A clamping screw pulls on the back of a wooden tool handle. This part must spread that pull over the wood and stop the screw from turning while the user tightens a nut on the other side.

Datum: the screw's axis. The screw has a flat-bottomed head of 13 mm diameter. Under it is a neck 6.2 mm square, its corners rounded to an 8 mm circle, 2 mm long before it tapers. The wood behind has a 9 mm bore. The handle is 25 mm wide with a round nose of 12.5 mm radius about the axis, and flat for 17 mm behind it. The part must not project past the nose or the long edges, which are straight references. Up to 2 mm of thickness is available.

Pull is 350 N in use and 1300 N at worst, with 0.7 N m of twist. Expect damp and sweat. We need 20,000 a year.

Without a plate, the head would bear on a ring of only 69 mm² round the bore: 1300 / 69 = 19 MPa, too much for wood across the grain. A plate that fills the nose and ends in a straight edge 11.5 mm behind the axis rests on about 470 mm², an average of 2.8 MPa.

I blank it from 1.5 mm stainless 304 strip, which stands damp without plating. This thickness also lies wholly within the neck's 2 mm of full square.

The hole is 6.5 mm square, which gives the neck 0.15 mm a side. Its 0.8 mm corner radii clear the neck's rounded corners and suit the punch. The screw can turn by about 3.5° before the corners bind.

The plate is bonded to the wood. Its outer edges are blanked 0.1 mm over and belt-ground together with the handle, so wood and steel form one edge.

CAD program (FreeCAD, mm):

```python
"""Rear plate."""

import FreeCAD as App
import Part
from FreeCAD import Vector

STOCK_W = 25
NOSE_R = STOCK_W / 2
PLATE_T, PLATE_CORNER = 1.5, 0.8
PIVOT_PLATE_X = 11.5  # from the pivot to the straight edge
KEY_AF = 6.5  # square hole in the rear plate


def upright_edges(shape):
    """Edges that run through the thickness."""
    return [e for e in shape.Edges if e.BoundBox.ZLength > PLATE_T / 2]


def pivot_plate():
    """Round nose with a straight back."""
    top = Vector(0, NOSE_R, 0)
    bottom = Vector(0, -NOSE_R, 0)
    back = Part.makePolygon([
        top,
        Vector(PIVOT_PLATE_X, NOSE_R, 0),
        Vector(PIVOT_PLATE_X, -NOSE_R, 0),
        bottom,
    ])
    nose = Part.Arc(bottom, Vector(-NOSE_R, 0, 0), top).toShape()
    outline = Part.Wire(back.Edges + [nose])
    plate = Part.Face(outline).extrude(Vector(0, 0, PLATE_T))
    corners = [e for e in upright_edges(plate) if e.CenterOfMass.x > PIVOT_PLATE_X / 2]
    return plate.makeFillet(PLATE_CORNER, corners)


# square hole that keeps the screw from turning
key = Part.makeBox(KEY_AF, KEY_AF, PLATE_T, Vector(-KEY_AF / 2, -KEY_AF / 2, 0))
key = key.makeFillet(PLATE_CORNER, upright_edges(key))

result = pivot_plate().cut(key)
Part.show(result)
```
